A light plastic bench rack, about 100 g, must not slide when someone tightens a vial's cap. It stands on small feet, and this is one of them.

Requirements, with depths measured up from the rack's flat seat:

- The seat is 8 mm across, and a 2 mm slit cuts through one side of it.
- Its hole narrows from 6 to 5 mm in the first 0.5 mm and stays 5 mm to a depth of 1.5 mm. It opens to 5.5 mm at 1.75 mm, then runs on past 20 mm, narrowing slightly.
- Hold the seat at least 1 mm off the bench.
- Grip a dry bench under loads from 0.25 to 5 N, and survive 90 N down.
- Go in by hand, and stay in when the rack is lifted.
- Withstand steam at 121 °C, splashes of liquid nitrogen, ethanol and dilute bleach.
- 100,000 are needed a year.

Grip and repeated steaming call for silicone, here 60 Shore A. It hardens below about −60 °C, so it grips again only after thawing.

The pad is 8 mm across, to cover the seat, and 1.2 mm thick. Its lower edge is rounded by 1 mm, which leaves a flat 6 mm across on the bench. At 90 N, the ring between the 6 mm hole mouth and the 8 mm edge, less the slit, carries 90 / 20 = 4.5 MPa, which is to be tested.

Above the pad, a 5 mm neck fills the narrow part of the hole. A 5.8 mm barb follows. It squeezes by 0.8 mm to pass, then opens to 5.5 mm, which leaves it 0.5 mm wider than the throat behind it. The stem tapers to 4.2 mm at its tip, so it finds the hole by hand.

Compression moulding in a 49-cavity tool suits the yearly number. The tool parts at the pad's shoulder, and the soft barb strips out.

CAD program (build123d, mm):

```python
"""Foot, stem up: z = 0 is the pad's underside, on the bench; the rack's seat is at z = PAD_H."""

from build123d import *

PAD_D = 8
PAD_H = 1.2
PAD_R = 1
BARB_D, BARB_LAND, TIP_D, STEM_L = 5.8, 0.8, 4.2, 4.5
BEAD_D = 5
BEAD_H = 1.5
ON_BASE = (Align.CENTER, Align.CENTER, Align.MIN)

neck, barb, shoulder = BEAD_D / 2, BARB_D / 2, BEAD_H + (BARB_D - BEAD_D) / 2
with BuildPart() as foot:
    Cylinder(PAD_D / 2, PAD_H, align=ON_BASE)
    fillet(foot.edges().sort_by(Axis.Z)[0], PAD_R)
    # Stem with one barb, ramped toward the tip
    with BuildSketch(Plane.XZ), Locations((0, PAD_H)):
        Polygon((0, 0), (neck, 0), (neck, BEAD_H), (barb, shoulder), (barb, shoulder + BARB_LAND),
                (TIP_D / 2, STEM_L), (0, STEM_L), align=None)
    revolve()

result = foot.part
```
